- The first segment of a prosthetic index finger: it houses the motor and carries the outer finger. 100 a year.
- Datum: knuckle axis, x toward the tip, z toward the back.
- Gearmotor 10 mm in diameter, axis at z 13.5, from x -4 to 37.2; its solder tags reach 38.5.
- Rear: a bracket's tongue, 11.6 mm wide, up to z 9 and x 3.5, with M1.6 side screws at (1, 7).
- Front: a hinge piece meets this part at x 39, with two M1.6x6 screws through a 2.5 mm flange at y ±5, z 18. Its two tangs, 5 mm long, lie at y ±3.4 to ±4.9, z 4 to 7.6, and are crossed by a 1.5 mm pin at (36.7, 5.8).
- A tendon and two motor leads run along the palm side, under the motor.
- A sleeve slides on from the front, with 14.3 x 16.3 mm inside; a lug of it, at y -3.25 to -2.3 and up to z 8.5, stops at about x 30.5, beside the tendon and leads.
- Load: 50 N toward the back, at x 54.

The tube is motor housing and finger bone in one, so it is milled from 6061 aluminium and bored for the motor. It is 14 x 16 mm with 3 mm corners, and 43 mm long.

The 10.03 mm bore lies 1.5 mm above the middle. That leaves room below for a channel 10 mm wide and 3.7 mm deep, where tendon, leads and the hinge piece's tangs lie. Walls beside the motor are 2 mm.

At the rear the channel widens to 11.7 mm for the bracket's tongue. At the front a notch 9 mm long opens into the bore, so the leads come down from the tags, and its end stops the sleeve's lug. The hinge screws are tapped into the two upper corners, the only places with enough metal beside the bore.

The weakest section is the widened channel where the side screws' holes cross it, 53 mm from the load. With a second moment of about 1,150 mm4, 2.65 N m gives about 24 MPa, so the passages set the walls and not the strength.

The model, in CadQuery:

```python
"""Motor tube medium."""

import cadquery as cq

END = 39  # tube's end
MOTOR_D = 10
MOTOR_Z = 13.5
MOTOR_FACE = -4
RUN = 0.03
BRACKET_W = 11.6
BRACKET_SLOT = 6.8
TONGUE_Z = 9
SIDE_SCREW = (1, 7)
TUBE_W, TUBE_H, TUBE_R, TUBE_Z = 14, 16, 3, 12
CHANNEL_W, CHANNEL_Z, RECESS_X, NOTCH_L, NOTCH_Z, POCKET_R = 10, 7.7, 6.2, 9, 10.5, 2.6  # ways for tendon and leads
RECESS_W, RECESS_Z = BRACKET_W + 0.1, TONGUE_Z + 0.05
END_SCREW_Y = 5
END_SCREW_Z = 18
END_DRILL = 5.6
HINGE_L = 15
TANG_PIN_AT, TANG_PIN_D = (-17.3, -6.2), 1.5  # this place is from the middle joint's axis


def cross_hole(at, d):
    """A hole through a finger from side to side."""
    return cq.Workplane("XZ").center(*at).circle(d / 2).extrude(15, both=True)


def tang_pin_at():
    """Where the hinge piece is pinned to the tube, from the knuckle axis."""
    return END + HINGE_L + TANG_PIN_AT[0], TUBE_Z + TANG_PIN_AT[1]


def make_motor_tube():
    bottom = TUBE_Z - TUBE_H / 2
    tube = (
        cq.Workplane("YZ", origin=(MOTOR_FACE, 0, TUBE_Z))
        .rect(TUBE_W, TUBE_H)
        .extrude(END - MOTOR_FACE)
        .edges("|X")
        .fillet(TUBE_R)
    )
    tube = (
        tube.faces("<X")
        .workplane(origin=(MOTOR_FACE, 0, MOTOR_Z))
        .cskHole(MOTOR_D + RUN, MOTOR_D + 0.6, 90)
    )
    channel = (
        cq.Workplane("XY", origin=((MOTOR_FACE + END) / 2, 0, bottom))
        .rect(END - MOTOR_FACE, CHANNEL_W)
        .extrude(CHANNEL_Z - bottom)
    )
    tube = tube.cut(channel)
    for middle, width, ceiling in (
        (RECESS_X - 10, RECESS_W, RECESS_Z),
        (RECESS_X - 10, BRACKET_SLOT, NOTCH_Z),
        (END - NOTCH_L + 10, BRACKET_SLOT, NOTCH_Z),
    ):
        pocket = (
            cq.Workplane("XY", origin=(middle, 0, bottom))
            .rect(20, width)
            .extrude(ceiling - bottom)
            .edges("|Z")
            .fillet(POCKET_R)
        )
        tube = tube.cut(pocket)
    tube = tube.cut(cross_hole(SIDE_SCREW, 1.7)).cut(cross_hole(tang_pin_at(), TANG_PIN_D))
    end_holes = (
        cq.Workplane("YZ", origin=(END, 0, 0))
        .pushPoints([(-END_SCREW_Y, END_SCREW_Z), (END_SCREW_Y, END_SCREW_Z)])
        .circle(0.8)
        .extrude(-END_DRILL)
    )
    return tube.cut(end_holes)


result = make_motor_tube()
```
